In the body of a camera drone a rigid battery pack of 3.05 kg rests on this floor, which spans two 3 mm bulkheads whose facing sides are at z 509 and z 729 behind the nose tip; 200 are needed a year. The pack is 82 mm wide and 216 long, its lower edges are chamfered by 12 mm, and its underside lies 23 mm below the chord plane; two straps 20 mm wide pass round pack and floor at z 528 and 690, and a packed landing airbag fills the space from 26 mm below the chord plane downwards. Landing presses the pack down with about 360 N.

The floor has 3 mm between pack and airbag. Plywood of that thickness fills it, weighs about 25 g and is laser-cut with no tooling.

Its width is the pack's flat underside, 82 − 2 × 12 = 58 mm. The straps then run close round the chamfers, and no edge stands out to chafe them or the airbag.

It is 220 mm long between the bulkheads. At each end a tab 24 mm wide and 3 long enters a slot, which places the floor before the glue sets. The rigid pack bears mostly near the ends, so the tabs carry the load in shear: 180 N on 24 × 3 mm is 2.5 MPa.

There are no holes. The straps go round the outside, and an unbroken sheet keeps the airbag's folds away from the pack.

The model, in build123d:

```python
"""Battery tray; y 0 is its upper face, 23 below the chord plane, and z runs aft from the nose tip."""

from build123d import *

PLY = 3
JOINER_Z = 495
SLEEVE_D = 22
BULKHEAD_Z = {"hook": 444, "joiner": JOINER_Z + SLEEVE_D / 2, "battery": 729, "tail": 840}  # front faces
BATTERY_SIZE = (82, 88, 216)
BATTERY_CHAMFER = 12
TAB_W = 24


def plan(y):
    """A sketch plane whose two axes are x and z; its normal points to the belly."""
    return Plane.XZ.offset(-y)


def tray_plan(front, rear, half):
    """Between two bulkheads, with a tab in each."""
    length = BULKHEAD_Z[rear] - BULKHEAD_Z[front] - PLY
    with BuildSketch() as sketch:
        with Locations((0, BULKHEAD_Z[rear] - length / 2)):
            Rectangle(2 * half, length)
            Rectangle(TAB_W, length + 2 * PLY)
    return sketch.sketch


with BuildPart() as tray:
    with BuildSketch(plan(0)):
        add(tray_plan("joiner", "battery", BATTERY_SIZE[0] / 2 - BATTERY_CHAMFER))
    extrude(amount=PLY)

result = tray.part
```
